Along each flat side plate of a small unmanned helicopter, cables must be held in order and clear of a gear and moving links. Measured up from the middle of the lowest cable, the part must take on the port plate a 5 mm power cable, a single 4 mm lead at 29 mm, and a bundle of three 2 mm leads at 76 mm; on the starboard plate a 3 mm aerial lead, a single 2 mm lead at 29 mm, and a bundle of four 2 mm leads at 76 mm. All are centred about 6 mm off the plate, with a battery carrier 13.5 mm from the plate. The batteries' straps run behind the carrier, 12 mm from the plate, up to a height of 44 mm. The fitter lays cables in and takes them out by hand, no holes are provided in the plate, the air reaches 40 °C, and 80 are needed a year, half of them for each side.

Three pockets of different size on one strip would need a mould with no return at 80 a year, so the comb is printed in PA12, which is also springy enough for snap-in mouths.

The whole part is one profile, 5 mm thick. A 2 mm back strip, 80 mm tall, gives a flat face to bond to the plate, since there are no holes. The pockets have 1.5 mm walls. The lowest, 6.9 mm wide and 14.3 mm tall, has room to spare for its one cable. The middle one is 0.4 mm wider than the 4 mm lead, and the top one, 8.8 mm wide, lets its leads lie loose. The mouths face away from the plate, where the fitter's hand comes from. On the port plate they are narrower than what they hold: 4.4 mm for the 5 mm cable, 3.2 for the 4 mm lead and 1.8 for the 2 mm leads. On the starboard plate the port comb would not hold the two lower leads: the 3 mm lead would slip out of the 4.4 mm mouth and the 2 mm lead out of the 3.2 mm one, and either could then reach the gear. The starboard combs therefore have mouths of 2.7 mm for the 3 mm lead and 1.8 mm for the 2 mm lead, and are otherwise the same. As the two kinds look alike, they are bagged apart and marked with their side. The two lower pockets reach at most 11 mm from the plate, 1 mm clear of the straps. The widest pocket, at the top, lies above the straps and reaches 12.2 mm from the plate, inside the 13.5 mm available.

The model, in CadQuery, set to the starboard comb; SIDE changes it to the port one:

```python
"""Cable comb. x stands off the plate, and y runs up from the middle of the lowest pocket; the heights in COMB_CLIPS count from the ground."""

import cadquery as cq

MAIN_CABLE, PAIR = 6.5, 7.4  # the lowest pocket is sized for two 8 AWG cables at this pitch
COMB_T = 5
SIDE = "starboard"  # or "port"
LOW_THROAT, MID_THROAT = {"port": (4.4, 3.2), "starboard": (2.7, 1.8)}[SIDE]  # narrower than that side's cables: 5 and 4 mm, or 3 and 2 mm
COMB_CLIPS = [(6, 430, MAIN_CABLE, PAIR, LOW_THROAT), (6, 459, 4, 0, MID_THROAT), (6.3, 506, 8.4, 0, 1.8)]  # stand-off, z, cable, pitch of a pair and throat


def rounded_block(x, y, width, height, radius):
    """A block of the comb's thickness, centred on (x, y), with rounded corners."""
    return cq.Workplane("XY", origin=(x, y, 0)).box(width, height, COMB_T).edges("|Z").fillet(radius)


low = COMB_CLIPS[0][1]
part = cq.Workplane("XY", origin=(0, -4, 0)).box(2, COMB_CLIPS[-1][1] - low + 4, COMB_T, centered=(False, False, True))
for x, z, d, pair, throat in COMB_CLIPS:
    y = z - low
    web = cq.Workplane("XY", origin=(0, y, 0)).box(x, 5, COMB_T, centered=(False, True, True))
    mouth = cq.Workplane("XY", origin=(x, y, 0)).box(2 * d, throat, COMB_T, centered=(False, True, True))
    part = (
        part.union(rounded_block(x, y, d + 3.4, d + 3.4 + pair, d / 2 + 1.6))
        .union(web)
        .cut(rounded_block(x, y, d + 0.4, d + 0.4 + pair, d / 2 + 0.1))
        .cut(mouth)
    )

result = part
```
